Please design the soft support that holds a patient's ankle while a machine lifts the leg. The patient lies in bed and cannot help, so it must open fully and close round the leg from above.

It has to take ankles up to 250 mm round, with a sock. A 25 mm webbing strap is sewn under its middle and rises on both sides to a bar 382 mm above the cuff's centre. A hook and loop patch, 1.5 mm thick, 100 mm long along the leg and 50 mm wide round it, closes it. A 10 mm tape will bind each end.

It carries 10 kg in motion, up to 55 lifts a minute, and 250 N at rest. Skin comfort matters most. Quantity: 40 a year.

Comfort comes from area. The cuff is 160 mm long and 126 mm wide inside, but the largest ankle is only 250 / π = 80 mm wide. Spread over the whole length, a 10 kg leg would rest on it with 98 N / (0.08 × 0.16 m²) = 7.7 kPa on average.

Limp cloth alone would miss this: it does not carry the load outward from a 25 mm strap, and over the strap the pressure could reach 98 N / (0.08 × 0.025 m²) = 49 kPa. The cuff therefore has eight spring steel stays, 140 × 12 × 1 mm with rounded, capped ends, in sewn pockets between the padding and the outer cloth. They lie along the leg, 19.5 mm apart from middle to middle, centred under it, and so reach 74 mm up each side. The strap presses as hard on the ankle's sides as below, and must nowhere bear on cloth alone: it leaves the largest ankle about 6° above the side, which is 1.68 × 43.5 mm = 73 mm up, measured along the stays' layer. The average is then about 98 N / (0.08 × 0.14 m²) = 8.8 kPa, and somewhat more under the strap, because the stays' ends give by about 2 mm. At 250 N a thin ankle loads the stays most: at 180 mm round each takes about 125 N × 19.5 mm / 32 mm = 76 N, and bends with 38 N × 29 mm / 2 mm³ = about 550 MPa, which hardened spring steel bears.

The pockets run from end to end, and the seams of the end tapes, which go right through the cloth, close them. The strap's designer is asked to sew the strap on with three seams only, along the leg: one in the middle and one 19.5 mm to each side. They pass between the pockets, and leave the strap free at the sides.

It is padded cloth, 5 mm thick, cut flat and laid round with a lap. Sewing suits 40 a year and needs no form. Closed, it is a flat oval of 136 by 70 mm outside, with a broad, shallow curve underneath; under load the cloth follows the ankle. Inside it measures about 280 mm round, which covers the largest ankle. A thinner one needs a longer lap, and loops on a 50 mm patch only would not allow it: at 250 mm round only 20 mm of it would still grip, and below about 230 mm none. The cuff's outer cloth is therefore loop-faced all round, and the patch, under the flap, has hooks only, so that they hold wherever the flap ends. On a thinner ankle the flap reaches the strap on the far side, and is tucked in under it while the strap is slack.

The ends overlap by about 70 mm on top, away from the loaded underside. The gap between the layers is the 1.5 mm that the closure needs.

CAD program (OpenSCAD, mm):

```openscad
// Cuff, closed, without its stays. The origin is its centre; Y points up, and Z runs along the leg.

$fn = 360;

CUFF_L = 160;
CUFF_T = 5;
CUFF_TIP = 58;
CUFF_TIP_R = 7.5;
CUFF_RISE = 54;
CUFF_R = 86.5;
CUFF_LAP = [70, 112];
CLOSURE_T = 1.5;  // hooks under the flap; the outer cloth is loop-faced all round
STAYS = 8;
STAY_PITCH = 19.5;
POCKET_W = 13;  // for stays of 12 x 1
POCKET_T = 1.2;
POCKET_R = CUFF_R + 1;  // between the padding and the outer cloth

function polar(r, degrees) = r * [cos(degrees), sin(degrees)];

// The direction of the straight between two circles [x, y, radius], which lie to its left.
function heading(a, b) =
    atan2(b.y - a.y, b.x - a.x) - asin((b[2] - a[2]) / norm([b.x - a.x, b.y - a.y]));

// The point where a straight touches a circle, so far to the left of the path.
function touch(c, direction, side) = [c.x, c.y] + polar(c[2] - side, direction - 90);

// The straights and the arcs between them, so far to their left.
function track(circles, side = 0) =
    let (last = len(circles) - 1,
         runs = [for (i = [0 : last - 1]) heading(circles[i], circles[i + 1])])
    [
        touch(circles[0], runs[0], side),
        for (i = [1 : last - 1])
            let (sweep = (runs[i] - runs[i - 1] + 720) % 360,
                 steps = ceil(sweep / 360 * $fn))
            for (j = [0 : steps])
                touch(circles[i], runs[i - 1] + sweep * j / steps, side),
        touch(circles[last], runs[last - 1], side)
    ];

// The section of a strip, t thick, whose middle runs round these circles; the first and last are its ends.
module band(circles, t) {
    inner = track(circles, t / 2);
    outer = track(circles, -t / 2);
    polygon(concat(outer, [for (i = [len(inner) - 1 : -1 : 0]) inner[i]]));
}

function path_end(r, angle, run) =
    let (p = [0, -CUFF_RISE] + polar(r, angle) + polar(run, angle + 90))
    [p.x, p.y, 0];

// Round the cuff: from under the flap, by both folds, to the flap's end.
under = CUFF_R - CUFF_T - CLOSURE_T;
cuff_path = [
    path_end(under, CUFF_LAP[0], -6),
    [0, -CUFF_RISE, under],
    [-CUFF_TIP, 0, CUFF_TIP_R],
    [0, CUFF_RISE, CUFF_R],
    [CUFF_TIP, 0, CUFF_TIP_R],
    [0, -CUFF_RISE, CUFF_R],
    path_end(CUFF_R, CUFF_LAP[1], 6)
];

module cuff() {
    difference() {
        linear_extrude(CUFF_L, center = true)
            band(cuff_path, CUFF_T);
        for (k = [0 : STAYS - 1]) {  // pockets, which the seams of the end tapes close
            turn = (k - (STAYS - 1) / 2) * STAY_PITCH / POCKET_R * 180 / PI;
            translate([0, CUFF_RISE, 0])
                rotate([0, 0, turn])
                    translate([0, -POCKET_R, 0])
                        cube([POCKET_W, POCKET_T, CUFF_L + 2], center = true);
        }
    }
}

cuff();
```
